A 12 kV pole-top breaker has three vacuum interrupters, each hung under an earthed steel beam. This part carries one of them and insulates it from the beam and from the next phase, 145 mm away. The datum is the interrupter's foot, on its vertical axis.

- Interrupter: sealed, 88 mm across, 164 mm high, with M8 threads 31 mm to either side (y). Its 25 mm stem reaches 18 mm below the foot, where a copper bar is bolted on.
- Beam: underside 403 mm up, with 9 mm holes on 68 (x) by 72 mm (y).
- Guide sleeve through the beam: 58 mm, with a 68 x 3 mm flange below the beam.
- The stem's guide needs a flat wall at x = 48 mm. A copper link leaves toward -x.
- Load: 2 kN pulling foot and beam apart, 10,000 times. At 50 kA, a conductor 106 mm away pushes the interrupter toward -x: 2×10⁻⁷ x 50,000² / 0.106 x 0.164 = 0.77 kN.
- 75 kV impulse, dry air.
- Room: 120 mm in y.
- 6,000 a year.

One piece has to be both bracket and insulator, so it is epoxy, gelled under pressure in a mould.

It is a channel, open toward the link. The sealed interrupter can only enter from the side, lifted until its stem clears the shelf. Inside, the channel is 96 mm wide at the axis, 4 mm clear on each side. The closed sides are also a barrier to the next phase.

The walls are 6 mm. The side thrust acts 307 mm below the top plate: 0.77 kN x 307 mm on a section modulus of about 33 cm³ gives 7 N/mm² at the open edges. Shelf and top are 14 mm, because they bend under the 2 kN. Cast epoxy cracks first in sharp inside corners, so they meet the walls with a radius of 3 mm; the interrupter's foot, 84 mm across, stands about 6 mm from the walls and clears it. Under the top, the heads of the two screw sleeves nearest the back stand only 1.3 mm from the side walls; there the radius ends against their rims, and the resin closes round them by about 0.6 mm, well short of the 5 mm to the face that takes the washer.

The six screw holes are 14 mm wide, for steel sleeves that are cast in and take the screws' preload. A recess 3 mm deep traps the guide's flange under the beam. Each side tapers by 2 mm over its depth, so that the core draws out through the open side. Shelf and top have no taper, though, and the heads of the four upper sleeves, 20 mm wide and 5 mm thick, stand inside, under the top: a core in one piece would be locked. It must be split 20 mm below the top, along a joint that slopes by 2 mm over the depth, so that the lower part is thickest at the open side and draws first. The upper part, with pockets for the heads, then drops clear of them and follows. Slides form the holes in both ends.

The part in CadQuery (millimetres):

```python
"""Pole frame."""

import cadquery as cq

ORIGIN = (0, 0)
BEAM_Z = 543
GUIDE_D = 58
GUIDE_FLANGE = 68
GUIDE_T = 3
GUIDE_ROOT = 1
FRAME_W, FRAME_MOUTH, FRAME_T, FRAME_END, FRAME_BOLTS = 108, 54, 6, 14, (68, 72)
FRAME_ROOT = 3  # inside, where shelf and top meet the walls
SLEEVE_D, SLEEVE_FLANGE, SLEEVE_FLANGE_T = 14, 20, 5
SHELF_Z = 140
SHELF_SCREW_Y = 31
STEM_D = 25


def section(wall, bottom, top):
    half = FRAME_W / 2 - wall
    return (
        cq.Workplane("XY", origin=(0, 0, bottom))
        .polyline([(-FRAME_MOUTH, -half - 1), (half, 1 - half), (half, half - 1), (-FRAME_MOUTH, half + 1)])
        .close()
        .extrude(top - bottom)
        .edges("|Z")
        .edges(">X")
        .fillet(16 - wall)
    )


SHELF_SCREWS = [(0, -SHELF_SCREW_Y), (0, SHELF_SCREW_Y)]

height = BEAM_Z - SHELF_Z
room = section(FRAME_T, 0, height - FRAME_END).faces("|Z").edges("not <X").fillet(FRAME_ROOT)  # the open side stays sharp
frame = section(0, -FRAME_END, height).cut(room)
frame = (
    frame.copyWorkplane(cq.Workplane("XY", origin=(0, 0, height)))
    .pushPoints([ORIGIN])
    .circle(GUIDE_D / 2 + GUIDE_ROOT)
    .cutBlind(-FRAME_END)
    .pushPoints([ORIGIN])
    .circle((GUIDE_FLANGE + 0.3) / 2)
    .cutBlind(-GUIDE_T)
    .rarray(*FRAME_BOLTS, 2, 2)
    .circle(SLEEVE_D / 2)
    .cutBlind(-FRAME_END)
)
frame = (
    frame.copyWorkplane(cq.Workplane("XY", origin=(0, 0, height - FRAME_END)))
    .rarray(*FRAME_BOLTS, 2, 2)
    .circle(SLEEVE_FLANGE / 2)
    .cutBlind(-SLEEVE_FLANGE_T)  # the radius ends against the sleeves' heads
)
frame = (
    frame.copyWorkplane(cq.Workplane("XY"))
    .pushPoints([ORIGIN])
    .circle((STEM_D + 1) / 2)
    .cutBlind(-FRAME_END)
    .pushPoints(SHELF_SCREWS)
    .circle(SLEEVE_D / 2)
    .cutBlind(-FRAME_END)
)

result = frame
```
